This is the fixed body of a 13 mm outrunner motor. Heights count from its underside, which lies on a flat seat.

- Three M1.4 screws come up through the seat on a 6.6 mm circle, at 60, 180 and 300 degrees.
- Two ball bearings, 1.5 x 4 x 1.2 mm, carry the shaft: one flush with the underside, one with its top at 6 mm.
- The stator stack has a 4.85 mm bore, stands from 2.45 to 5.6 mm, and is glued on. Its windings hang down to 1.85 mm.
- The turning bell's lower edge is at 2 mm and 13 mm across.
- Three 0.5 mm leads leave side by side, at 120 degrees on some motors and 240 on others.

Torque is up to 5.5 mN m and thrust 0.5 N. The windings give off about 0.8 W at 2 A and need air. Expect damp. 8,000 a year.

Aluminium carries the windings' heat away and takes fine threads. The base is turned from 6061-T6, milled for its openings, and anodised against damp.

The flange is 12.8 mm across and 1.6 mm thick. That gives the M1.4 screws five turns of thread and leaves 0.25 mm under the windings and 0.4 mm under the bell.

The tube is 4.8 mm outside, so the stack slides on with a thin glue line and rests on a 5.1 mm shoulder at 2.45 mm. The bearing seats are 4.01 mm: the outer rings slip in and are held by retaining compound, because a press fit in a 0.4 mm wall would pinch them. Between them the bore narrows to 3.3 mm and forms both shoulders.

Nine grooves, 0.8 mm deep, run under the flange to 1.2 mm holes and bring air to the windings. Three are cut right through, 1.6 mm wide, so one base suits leads on either side.

CAD program (CadQuery, mm):

```python
"""Motor base. Flange, bearing tube and the stack's shoulder. Vents run under the flange; three are cut through for the leads."""

import cadquery as cq

SCREW_D = 1.4
FLANGE_D, FLANGE_HEIGHT = 12.8, 1.6
MOUNT_CIRCLE, MOUNT_START = 6.6, 60  # three M1.4, the usual face of a micro motor
VENTS, VENT_WIDTH, VENT_DEPTH, VENT_AT, VENT_HOLE = 9, 1.6, 0.8, 5, 1.2
LEAD_NOTCH_AT, LEAD_ANGLE = 4.3, 120
TUBE_D, TUBE_TOP, TUBE_BORE, SHOULDER_D = 4.8, 6, 3.3, 5.1
BEARING_D = 4
BEARING_WIDTH = 1.2
BEARING_SEAT = BEARING_D + 0.01  # H7: the outer rings slip in, and retaining compound holds them
STACK_Z = 2.45
LEAD_IN = 0.1

base = (
    cq.Workplane("XZ")
    .polyline([
        (BEARING_SEAT / 2 + LEAD_IN, 0), (FLANGE_D / 2 - LEAD_IN, 0), (FLANGE_D / 2, LEAD_IN),
        (FLANGE_D / 2, FLANGE_HEIGHT), (SHOULDER_D / 2, FLANGE_HEIGHT),
        (SHOULDER_D / 2, STACK_Z), (TUBE_D / 2, STACK_Z), (TUBE_D / 2, TUBE_TOP - LEAD_IN), (TUBE_D / 2 - LEAD_IN, TUBE_TOP),
        (BEARING_SEAT / 2 + LEAD_IN, TUBE_TOP), (BEARING_SEAT / 2, TUBE_TOP - LEAD_IN), (BEARING_SEAT / 2, TUBE_TOP - BEARING_WIDTH),
        (TUBE_BORE / 2, TUBE_TOP - BEARING_WIDTH), (TUBE_BORE / 2, BEARING_WIDTH), (BEARING_SEAT / 2, BEARING_WIDTH),
        (BEARING_SEAT / 2, LEAD_IN),
    ])
    .close()
    .revolve(360, (0, 0, 0), (0, 1, 0))
)

vents = cq.Workplane("XY").polarArray(VENT_AT + 2, 0, 360, VENTS).slot2D(4 + VENT_WIDTH, VENT_WIDTH).extrude(VENT_DEPTH)
lead_notches = (
    cq.Workplane("XY")
    .polarArray(LEAD_NOTCH_AT + 2, 0, 360, 360 // LEAD_ANGLE)
    .slot2D(4 + VENT_WIDTH, VENT_WIDTH)
    .extrude(FLANGE_HEIGHT)
)
vent_holes = cq.Workplane("XY").polarArray(VENT_AT, 0, 360, VENTS).circle(VENT_HOLE / 2).extrude(FLANGE_HEIGHT)
mount_holes = cq.Workplane("XY").polarArray(MOUNT_CIRCLE / 2, MOUNT_START, 360, 3).circle(SCREW_D / 2).extrude(FLANGE_HEIGHT)

result = base.cut(vents).cut(lead_notches).cut(vent_holes).cut(mount_holes)
```
